Behind a waterjet tank stand two steel posts, 400 mm deep, with their facing sides 4210 mm apart. I need the member that joins them, with its top level with theirs at 925 mm above the floor. Take its middle as datum.

Two pads welded on top, each 180 mm long, 80 mm deep and 25 mm thick, on the middle line at 1100 mm either side, carry jack studs that help level the machine's main beam; allow 5 kN down on each. A cable trough hangs on the rear face by M6 screws 50 mm below mid height, at -290, 235, 760, 920, 1445 and 1970. A lead tray hangs underneath by M6 screws 145 mm in front of the middle, at 100, 700, 1300 and 1900 to either side. A junction box sits on top at the right, and three bundles of leads in 25 mm grommets go straight down from it at x = 1800, at 20, 60 and 100 mm in front of the middle. Splash and grit are normal. 40 a year.

One rectangular tube does the whole job: 400 x 150 x 6 in S235, sawn to 4210 and welded between the posts. At 400 deep it is flush with them front and rear, so trough and tray get flat faces to hang on.

Both pads loaded give 5 kN x 1005 mm = 5 kN m. With a section modulus of about 360,000 mm3 that is 14 MPa in the tube as a beam, so there stiffness matters more than strength. The tube sinks about 0.2 mm at the pads if the posts hold the ends rigidly and 1.3 mm if the ends could turn; the welded joint lies between these, and the jack studs take out the dead part.

The top wall is too weak for pads only 80 mm deep. It is 6 mm thick and 388 mm wide between the side walls. With such a pad in its middle, by a rough plate sum, 5 kN dishes it by a further 0.5 to 1 mm and puts some 150 MPa beside the pad's welds, again and again as the load comes and goes. So I ask the pads' designer to make them 350 mm deep instead of 80, still 180 mm long and 25 mm thick, with the stud in the middle. They then end 19 mm from each side wall and take the load there. They bend by only about 0.1 mm, and 2.5 kN x 19 mm on 180 mm of the top wall gives some 45 MPa. The tube needs no change for them: its top is flat over 376 mm, which leaves 13 mm for the weld at front and rear. The model shows the tube alone, as the pads are parts of their own.

The 6 mm wall is thick enough to thread M6 directly: six holes at the rear and eight below. The three 25 mm lead holes are drilled through top and bottom in line, so the leads drop straight through. The tube is painted after welding.

The model, in build123d:

```python
"""Ledge."""

from build123d import *

TANK_D = 2250
POST_W = 120
POST_D = 400
POST_X = 2165
LEDGE_D, LEDGE_H, LEDGE_WALL, LEDGE_TOP = POST_D, 150, 6, 925
LEDGE_Y, LEDGE_Z = TANK_D + LEDGE_D / 2, LEDGE_TOP - LEDGE_H / 2
WAY_D = 25  # cable holes
TROUGH_L = 1210
TROUGH_SCREWS = (80, 605, 1130)
TROUGH_X = [-370 + k * TROUGH_L for k in (0, 1)]
TROUGH_SCREW_Z = 800
LEAD_TRAY_L = 2000
LEAD_TRAY_Y = (2290, 2320, 2460)
LEAD_TRAY_SCREWS = (100, 700, 1300, 1900)
JBOX_AT = (1855, 2410)
JBOX_WAYS = [(-55, y) for y in (20, -20, -60)]
UP, DOWN, RIGHT, LEFT, BACK, FRONT = (Vector(v) for v in ((0, 0, 1), (0, 0, -1), (1, 0, 0), (-1, 0, 0), (0, 1, 0), (0, -1, 0)))
HIGH = (Align.CENTER, Align.CENTER, Align.MAX)


def at(point, normal=UP, x_dir=None):
    return Location(Plane(point, x_dir=x_dir, z_dir=normal))


def drill(points, normal, d, depth):
    with Locations(*[at(p, normal) for p in points]):
        Cylinder(d / 2, depth, align=HIGH, mode=Mode.SUBTRACT)


def hollow(w, h, wall):
    RectangleRounded(w, h, 2 * wall)
    RectangleRounded(w - 2 * wall, h - 2 * wall, wall, mode=Mode.SUBTRACT)


def trough_screws():
    return [x0 + x for x0 in TROUGH_X for x in TROUGH_SCREWS]


def lead_tray_screws():
    return [(x0 + x, sum(LEAD_TRAY_Y[:2]) / 2) for x0 in (-LEAD_TRAY_L, 0) for x in LEAD_TRAY_SCREWS]


jx, jy = JBOX_AT[0], JBOX_AT[1] - LEDGE_Y
with BuildPart() as ledge:
    with BuildSketch(Plane.YZ):
        hollow(LEDGE_D, LEDGE_H, LEDGE_WALL)
    extrude(amount=POST_X - POST_W / 2, both=True)
    drill([(jx + x, jy + y, LEDGE_H / 2) for x, y in JBOX_WAYS], UP, WAY_D, LEDGE_H)
    drill([(x, LEDGE_D / 2, TROUGH_SCREW_Z - LEDGE_Z) for x in trough_screws()], BACK, 6, LEDGE_WALL)
    drill([(x, y - LEDGE_Y, -LEDGE_H / 2) for x, y in lead_tray_screws()], DOWN, 6, LEDGE_WALL)

result = ledge.part
```
